Please design the rack that holds three firework tubes on one side of a show drone and can be re-aimed on site. Each tube is card, 25 mm across, 120 long and 45 g, stands on its base and is loaded by hand. A cable tie secures all three.

The origin is the pivot, z runs along the tubes and y along the pivot. The rack clamps to a fixed lug by an M4 screw on the pivot. The lug's face is at y −11. It is 13.6 wide, runs back to y −1 and ends at z 17. At the middle angle, the flat wing that carries it lies at z −11.7; the sole may touch it only at the end steps. The rack must also clear two level rotors, each 237 across, which turn 29 below the pivot about upright axes 74 further out and at y −127 and y 127. Five radial V teeth on the lug's face, 8 degrees apart with 45 degree flanks, span radii 9 to 16. The rack must lock at its middle angle, 42 degrees above level, and one tooth either way, and come free when moved 1 mm off the lug.

In a hard landing the tubes push with 25 N at their middle. Expect sparks and hot residue. Two per aircraft, so 4,000 a year.

The lug sits right where a middle tube would stand, and that sets the layout. The outer tubes go at x ±24. The middle one moves to y 15, so its back clears the lug by 3.5 mm.

Each tube has a C clip 37 long with a wall of 1.6 to 2. Its bore is 24.8 at the lower end, 0.2 tight on the card, and opens to 25.6 at the top, so one side core can draw all three. The mouths face left, forward and right, and each tube slides in from above. A 3 mm sole carries the bases, with a window that lets the lug through, including the 1 mm of release.

Seven grooves in the stem meet the lug's five teeth, which gives the middle angle and one step either way. At the lowest angle the landing load is 25 N × 46 mm = 1.2 N m, or about 95 N at the teeth.

The stem is 3 thick and ribbed behind. PA6-GF30 V0 keeps it stiff and self-extinguishing.

The model, in CadQuery:

```python
"""Tube holder. Three C clips on a ribbed stem, over a sole on which the tubes stand; its origin is the pivot."""

import math
import cadquery as cq

DEEP_DRAFT = 0.6  # degrees, on long cores
RACK_TILT = 8
TUBE_D = 25
TUBE_Z = -4.2
TUBES = [(-24, 0, 180), (0, 15, 90), (24, 0, 0)]  # x, y and the way that its clip opens
CLIP_Z, CLIP_L, CLIP_WALL, CLIP_GAP = 21, 37, 1.9, 57
SOLE_HALF, SOLE_T, STEM_Y, STEM_HALF, RIB_Y = 33, 3, -11, 10, -16
STEM_T = 3
LUG_DEEP = 10
TOOTH_RS = (9, 16)
TOOTH_LIFT = 1
TUBE_GRIP = 0.2
LUG_WINDOW = (17, LUG_DEEP + TOOTH_LIFT + 0.5)


def tan(angle):
    return math.tan(math.radians(angle))


def polar(r, angle, x=0, y=0):
    return x + r * math.cos(math.radians(angle)), y + r * math.sin(math.radians(angle))


def both_sides(points):
    """A closed outline from its right half, which runs upward."""
    return [*points, *((-x, y) for x, y in reversed(points))]


def outline(z, points):
    """A level wire through the points."""
    return cq.Wire.makePolygon([(x, y, z) for x, y in points], close=True)


def skin(*wires):
    """A ruled loft through the wires."""
    return cq.Solid.makeLoft(list(wires), True)


def tilt_teeth(count):
    """V teeth with 45 degree flanks, which fan out from the pivot and point into the holder's stem."""
    ease = 0.3
    inner, outer = TOOTH_RS[0] - ease, TOOTH_RS[1] + ease
    h = outer * tan(0.4 * RACK_TILT)
    section = outline(outer, both_sides([(0.08, STEM_Y - h + 0.08), (h + 0.1, STEM_Y + 0.1)]))
    way = cq.Vector(0, h, -outer).normalized() * (outer - inner)
    tooth = cq.Solid.extrudeLinear(section, [], way)
    return [tooth.rotate(cq.Vector(0, 0, 0), cq.Vector(0, 1, 0), RACK_TILT * (k - count // 2)) for k in range(count)]


def clip_mouth(x, y, angle, r):
    """The opening of a C clip, drafted like its bore."""
    def wedge(z):
        back = -z * tan(DEEP_DRAFT) / math.sin(math.radians(CLIP_GAP))
        tip = polar(back, angle, x, y)
        return outline(CLIP_Z + z, [tip, polar(r, angle - CLIP_GAP, *tip), polar(1.6 * r, angle, x, y), polar(r, angle + CLIP_GAP, *tip)])
    return skin(wedge(-1), wedge(CLIP_L + 1))


def holder_hollow(z):
    """The room between the three clips."""
    g = (z - CLIP_Z - CLIP_L) * tan(DEEP_DRAFT)
    wire = outline(z, both_sides([(13.3 + 1.6 * g, STEM_Y - g), (9.3 + g, -3), (9.6 + g, 3.8 + 1.6 * g), (3.5, 0.5 + g)]))
    return wire.fillet2D(0.8, wire.Vertices())


def sole_section(y, half):
    """The upright section of the sole at y."""
    mid, h = TUBE_Z - SOLE_T / 2, SOLE_T / 2 - (y - STEM_Y) * tan(DEEP_DRAFT)
    return cq.Wire.makePolygon([(half, y, mid - h), (half, y, mid + h), (-half, y, mid + h), (-half, y, mid - h)], close=True)


r, top, back = TUBE_D / 2 + CLIP_WALL, CLIP_Z + CLIP_L, STEM_Y - STEM_T

# All that lies under the clips' drafted lower ends
under_clips = (
    cq.Workplane("YZ")
    .polyline([(RIB_Y, -60), (32, -60), *((y, CLIP_Z + (y - RIB_Y) * tan(DEEP_DRAFT)) for y in (32, RIB_Y))])
    .close()
    .extrude(45, both=True)
)

holder = (
    cq.Workplane("XY", origin=(0, 0, CLIP_Z))
    .polyline(both_sides([(STEM_HALF, back), (19, back + 1), (r + 0.5, 0), (r - 0.1, TUBES[1][1] + 0.5)]))
    .close()
    .extrude(CLIP_L)
)
for x, y, _ in TUBES:
    beads = [(r + h, CLIP_Z + z + k) for z in (2, CLIP_L / 2) for h, k in ((0, -1), (0.7, -0.5), (0.7, 0.5), (0, 1))] if x else []
    clip = (
        cq.Workplane("XZ", origin=(x, y, 0))
        .polyline([(0, CLIP_Z), (r, CLIP_Z), *beads, (r, top), (0, top)])
        .close()
        .revolve(360, (0, 0, 0), (0, 1, 0))
    )
    holder = holder.union(clip)
holder = holder.cut(under_clips)

# The seats of the tubes with their mouths, and the room between them
for x, y, angle in TUBES:
    seat_r = (TUBE_D - TUBE_GRIP) / 2
    seat = cq.Solid.makeCone(seat_r, seat_r + CLIP_L * tan(DEEP_DRAFT), CLIP_L, cq.Vector(x, y, CLIP_Z), cq.Vector(0, 0, 1))
    holder = holder.cut(cq.Workplane(obj=seat))
    holder = holder.cut(cq.Workplane(obj=clip_mouth(x, y, angle, TUBE_D / 2 + 5)))
holder = holder.cut(cq.Workplane(obj=skin(holder_hollow(CLIP_Z), holder_hollow(top))))

sole = skin(*(sole_section(y, half) for y, half in ((STEM_Y, SOLE_HALF), (8, SOLE_HALF - 1), (23, 8))))
holder = holder.union(cq.Workplane(obj=sole))

low = TUBE_Z - SOLE_T
stem = (
    cq.Workplane("XZ", origin=(0, STEM_Y, (low + CLIP_Z + 1) / 2))
    .rect(2 * STEM_HALF, CLIP_Z + 1 - low)
    .extrude(STEM_T)
)
holder = holder.union(stem)

ribs = [(x, low, CLIP_Z + 1, 1.2) for x in (0.6 - STEM_HALF, STEM_HALF - 0.6)] + [(x, CLIP_Z, top, 1.2) for x in (-6.5, 6.5)] + [(0, 6.5, CLIP_Z + 1, 1.2)]
ribs += [(0, z - 0.6, z + 0.6, 2 * STEM_HALF - 1) for z in (6.5, 11.5, 16.5, CLIP_Z + 0.8)]
for x, z0, z1, w in ribs:
    holder = holder.union(cq.Workplane("XZ", origin=(x, back, (z0 + z1) / 2)).rect(w, z1 - z0).extrude(back - RIB_Y))

# leads the sole's load round the window, and tapers to clear the rotor
holder = holder.union(
    cq.Workplane("XY", origin=(0, 0, low)).polyline(both_sides([(15, RIB_Y), (26, STEM_Y)])).close().extrude(SOLE_T)
)

for side in (-1, 1):  # cheeks beside the lug tie the sole to the stem
    cheek = (
        cq.Workplane("ZX", origin=(side * (STEM_HALF - 0.3), STEM_Y, (TUBE_Z + CLIP_Z) / 2))
        .rect(CLIP_Z - TUBE_Z + 2, 1.8)
        .extrude(LUG_DEEP + 3, taper=DEEP_DRAFT)
    )
    holder = holder.union(cheek.intersect(under_clips))

for tooth in tilt_teeth(7):
    holder = holder.cut(cq.Workplane(obj=tooth))
holder = holder.cut(cq.Workplane("XZ", origin=(0, STEM_Y, 0)).circle(4.3 / 2).extrude(5))

# the saddle's lug passes the sole
holder = holder.cut(
    cq.Workplane("XY", origin=(0, STEM_Y + LUG_WINDOW[1] / 2, TUBE_Z + 0.1)).rect(*LUG_WINDOW).extrude(-(SOLE_T + 1))
)

result = holder
```
